Nine latches for a flat research particle, each taking a neighbour's pin that is pushed in from outside.
- Sits on a rigid frame with nine radial stems at 40°, each 1.2 mm wide and 6 mm high. From the frame's centre, each stem is slotted 2.2 mm deep from its top between radius 10.2 and 11.7, then notched 0.6 mm deep out to 13.7.
- The neighbour's pin comes in midway between two stems: an elliptical head 2.3 mm wide and 1.6 mm long on a 1.2 mm stem, full height. Latched, the head's centre is at radius 11.1.
- Shuts under 8 N at most, holds 0.4 N, and opens by itself when the frame softens at 70 °C and the stems spread.
- 40 a year. The workshop can't print soft plastics; there is money for one simple mould, and walls under 0.3 mm don't fill.

To open by itself the latch must store energy while shut, so each is an arch that snaps through: two grooved jaws, a crown hinge about 0.4 mm thick, and a ligament to each stem, 0.3 mm thick and 0.95 mm long. The pin pushes the crown in and the grooves close round its head. When the stems spread, the arch loses its brace.

TPU bends this far and still springs back. All nine clips are moulded as one ring in a two-plate mould. Inner and outer contours both taper 1° the same way, so the hinges keep their thickness over the full 6 mm.

Feet 0.4 mm thick lie along the stems with a 0.1 mm glue line. Glue alone shouldn't take the neighbour's pull, so a key 2 mm deep joins each two feet through the stem's slot. Tails 0.6 mm thick run out to radius 13.6 and add bonding area. They are 1.4 mm wide, 0.1 mm more than the stem on each side, so that they run into the feet's toes. At the stem's own width a gap only 0.05 mm wide and 0.6 mm deep would stay between each side of a tail and the toe, from radius 11.6 to 11.85, and mould steel can't stand that thin. The stem's notch is open at both sides, which leaves room for the wider tail. Shutting and holding forces need a trial.

The part in CadQuery (millimetres):

```python
"""Clip ring. Nine bistable arches in TPU 98A, each of ligament, grooved jaw, crown hinge, grooved jaw and ligament.
 Moulded, keyed through the stems and bonded. Drawn upside down: the origin is at the frame's centre, in the ring's top, and z runs down.
 A clip's sizes hold at half height"""

import math
import cadquery as cq

PINS = 9
PITCH = 360 / PINS
FIRST_PIN = -90
RING_H = 6
STEM_W = 1.2
WALL = 1
BOND = 0.1  # glue line
DRAFT = 1
FOOT_R, TOE_R, FOOT_T = 10.4, 11.8, 0.4
KEY_R, KEY_H = 11.6, 2
TAIL_R, TAIL_H = 13.6, 0.6
LIGAMENT_R, LIGAMENT_T, LIGAMENT_L = 11.05, 0.3, 0.95
KNEE_OFF, KNEE_BEND = 2.8, 2.5
CROWN_R, CROWN_T = 12.2, 0.35
CROWN_INNER, CROWN_OUTER = 0.6, 0.9  # radii
SHOULDER_X, SHOULDER_Y, SHOULDER_R = 12.05, 1, 2
GROOVE_X, GROOVE_Y, GROOVE_R = 11.15, 2.15, 0.5
LIP_X, LIP_Y = 13.1, 1.95  # closes behind the neighbour's head
JAW_R, JAW_OFF = 13.6, 1.25
BLEND, SLIT_R, TIP_R = 0.25, 0.3, 0.2  # radii


def sin(angle):
    return math.sin(math.radians(angle))


def cos(angle):
    return math.cos(math.radians(angle))


def tan(angle):
    return math.tan(math.radians(angle))


CLIP_ANGLES = [FIRST_PIN + (k + 0.5) * PITCH for k in range(PINS)]


def flank(along, off):
    """A point of the clip, along its left pin and off that pin's centre line."""
    return (along * cos(PITCH / 2) + off * sin(PITCH / 2), along * sin(PITCH / 2) - off * cos(PITCH / 2))


def turned(point, angle):
    x, y = point
    return (x * cos(angle) - y * sin(angle), x * sin(angle) + y * cos(angle))


FOOT_OFF = STEM_W / 2 + BOND
LIGAMENT_OFF = FOOT_OFF + FOOT_T
JAW_TIP = flank(JAW_R, JAW_OFF)
CLIP_OUTSIDE = [
    ((CROWN_R + CROWN_T, 0), CROWN_OUTER),
    ((SHOULDER_X, SHOULDER_Y), SHOULDER_R),
    ((GROOVE_X, GROOVE_Y), GROOVE_R),
    ((LIP_X, LIP_Y), BLEND),
    (JAW_TIP, TIP_R),
    (flank(LIGAMENT_R + LIGAMENT_T, LIGAMENT_OFF + LIGAMENT_L), SLIT_R),
    (flank(LIGAMENT_R + LIGAMENT_T, LIGAMENT_OFF), BLEND),
    (flank(TOE_R, LIGAMENT_OFF), 0),
    (flank(TOE_R, FOOT_OFF), 0),
    (flank(FOOT_R - WALL, FOOT_OFF), 0)]
CLIP_INSIDE = [
    ((CROWN_R, 0), CROWN_INNER),
    (flank(LIGAMENT_R, KNEE_OFF), KNEE_BEND),
    (flank(LIGAMENT_R, LIGAMENT_OFF), BLEND),
    (flank(FOOT_R, LIGAMENT_OFF), 0)]


def nearest(vertices, point):
    return min(vertices, key=lambda v: math.hypot(v.X - point[0], v.Y - point[1]))


def ring_contour(half):
    """One contour of all nine clips, as it lies in the ring's top."""
    clip = [((x, -y), radius) for (x, y), radius in half[:0:-1]] + half
    corners = [(turned(point, angle), radius) for angle in CLIP_ANGLES for point, radius in clip]
    contour = cq.Wire.makePolygon([cq.Vector(*point) for point, _ in corners], close=True)
    for size in {radius for _, radius in half} - {0}:
        vertices = [(v, v.Center()) for v in contour.Vertices()]
        picked = [
            min(vertices, key=lambda v: math.hypot(v[1].x - point[0], v[1].y - point[1]))[0]
            for point, radius in corners if radius == size]
        contour = contour.fillet2D(size, picked)
    return cq.Workplane("XY").add(contour).toPending().offset2D(RING_H / 2 * tan(DRAFT), "intersection")


outside, inside = ring_contour(CLIP_OUTSIDE), ring_contour(CLIP_INSIDE)
ring = cq.Workplane("XY").add(outside.extrude(RING_H, taper=DRAFT, combine=False).val())

# Keys join the two feet through each stem, and tails cover it, wide enough to leave no gap beside the toes
for reach, width, depth in ((KEY_R, 2 * FOOT_OFF + FOOT_T, KEY_H), (TAIL_R, 2 * FOOT_OFF, TAIL_H)):
    ring = ring.union(
        cq.Workplane("XY")
        .polarArray(0, FIRST_PIN, 360, PINS)
        .box(reach, width, depth, centered=(False, True, False)))

ring = ring.cut(inside.extrude(RING_H, taper=DRAFT, combine=False))

result = ring
```
